Two of these plates close the ends of a grapple's frame and hold the outer ends of its jaw pivots. Datum: the middle between the two pivots, y outward to both sides, z up.

- Pivots at y = ±90, z = 0, in 95 mm bosses welded into the plate. Each brings up to 165 kN when the jaws bite with one corner, between 15 degrees above outward and 45 below.
- The frame's top plate lies on z = 308 and is 540 mm long here.
- A 15 mm shelf, 390 mm long, butts against the inside from z = 130 to 145.
- A guard under the frame bears upward at z = -98. An M20 screw at z = -42 holds it.
- Cylinder pins of 65 mm at y = ±165, z = 217 are drawn out sideways past the plate.
- A rating plate is riveted on at y = ±37, z = 229 ± 38, with 3 mm rivets 6 mm long.
- Outboard of a pivot and below z = 60, stay within 130 mm of it: the jaw swings there.

Eighty a year; either plate should fit either end.

Flat work with a free outline suits laser-cut plate, here 25 mm S355. The boss holes are cut 3 mm small and bored to 95.2 mm before welding, since a laser cut through 25 mm plate strays by more than the 0.2 mm of play round a boss. The holes for screw and rivets are drilled after welding.

The plate is full width at the top, 540 mm, to weld along the whole top plate. Below that, a notch of 55 mm radius on each side lets the cylinder pin out with about 2.5 mm to spare. A lobe then comes out to 205 mm, so that the shelf's end at 195 mm is backed by plate.

Round each pivot the edge has 85 mm radius, inside the jaw's sweep. That leaves 37 mm of plate outside the 95.2 mm boss hole, so 165 kN gives 165,000 / (2 × 37.4 × 25) = 88 MPa beside it. Between the pivots a pad 100 mm wide reaches down to z = -98 and takes the guard's push, so the M20 screw only has to hold the guard up. The outline is symmetrical and both plates get the rivet holes, so they are interchangeable.

CAD program (CadQuery, mm):

```python
"""Face plate. Both are drilled for the rating plate, so either goes on either side.

Drawn flat about the middle between the pivots: x is the brief's y, y is its z, and the face at z = 25 is the outside.
"""

from math import acos, atan2, cos, degrees, radians, sin, tan
import cadquery as cq


def polar(radius, angle, centre=(0, 0)):
    return cq.Vector(centre) + cq.Vector(radius * cos(radians(angle)), radius * sin(radians(angle)))


def bearing_of(v):
    return degrees(atan2(v.y, v.x))


def tangent(c1, r1, c2, r2):
    """Ends of the line from one circle to the next; a circle with a negative radius lies on the line's left."""
    way = c2 - c1
    normal = bearing_of(way) + degrees(acos((r1 - r2) / way.Length))
    return polar(r1, normal, c1), polar(r2, normal, c2)


SIDES = (1, -1)
PLATE = 25
WELD_GAP = 0.2  # on the diameter of a hole that a turned boss is welded into
DRILL_POINT = 118
BOSS_D = 95
PIVOT_Y = 90
FRAME_H, FRAME_HALF = 308, 270
NOTCH, NOTCH_R, LOBE, LOBE_R, FACE_FOOT_R = cq.Vector(185, 217), 55, cq.Vector(168, 124), 37, 85
BELLY_Z = -98
BELLY_PAD = 100
LUG_Z = -42
LUG_SCREW = 20
RATING_Z = 229
RATING_W = 86
RATING_H = 88
RIVET_INSET = 6
RIVET_D = 3
RIVET_L = 6
RIVETS = [(x * (RATING_W / 2 - RIVET_INSET), y * (RATING_H / 2 - RIVET_INSET)) for x in SIDES for y in SIDES]


def drilled(d, depth):
    """The tool for a blind hole from the origin, against z, with the drill's point."""
    tip = d / 2 / tan(radians(DRILL_POINT / 2))
    return (
        cq.Workplane("XZ")
        .polyline([(0, 0), (d / 2, 0), (d / 2, -depth), (0, -depth - tip)])
        .close()
        .revolve(360, (0, 0), (0, 1))
    )


foot, ear = cq.Vector(PIVOT_Y, 0), NOTCH.y + NOTCH_R
a, b = tangent(NOTCH, -NOTCH_R, LOBE, LOBE_R)
c, d = tangent(LOBE, LOBE_R, foot, FACE_FOOT_R)

plate = (
    cq.Workplane("XY")
    .moveTo(0, FRAME_H)
    .lineTo(FRAME_HALF, FRAME_H)
    .lineTo(FRAME_HALF, ear)
    .lineTo(NOTCH.x, ear)
    .threePointArc(polar(NOTCH_R, 180, NOTCH).toTuple()[:2], (a.x, a.y))
    .lineTo(b.x, b.y)
    .threePointArc(polar(LOBE_R, 0, LOBE).toTuple()[:2], (c.x, c.y))
    .lineTo(d.x, d.y)
    .threePointArc(polar(FACE_FOOT_R, -45, foot).toTuple()[:2], (PIVOT_Y, -FACE_FOOT_R))
    .lineTo(BELLY_PAD / 2, -FACE_FOOT_R)
    .lineTo(BELLY_PAD / 2, BELLY_Z)
    .lineTo(0, BELLY_Z)
    .mirrorY()
    .extrude(PLATE)
)
plate = (
    plate.faces(">Z")
    .workplane(origin=(0, 0, PLATE))
    .pushPoints([(x * PIVOT_Y, 0) for x in SIDES])
    .hole(BOSS_D + WELD_GAP)
)
plate = (
    plate.faces(">Z")
    .workplane(origin=(0, 0, PLATE))
    .pushPoints([(0, LUG_Z)])
    .hole(LUG_SCREW)
)
rivet_hole = drilled(RIVET_D, RIVET_L + 1)
for x, y in RIVETS:
    plate = plate.cut(rivet_hole.translate((x, RATING_Z + y, PLATE)))

result = plate
```
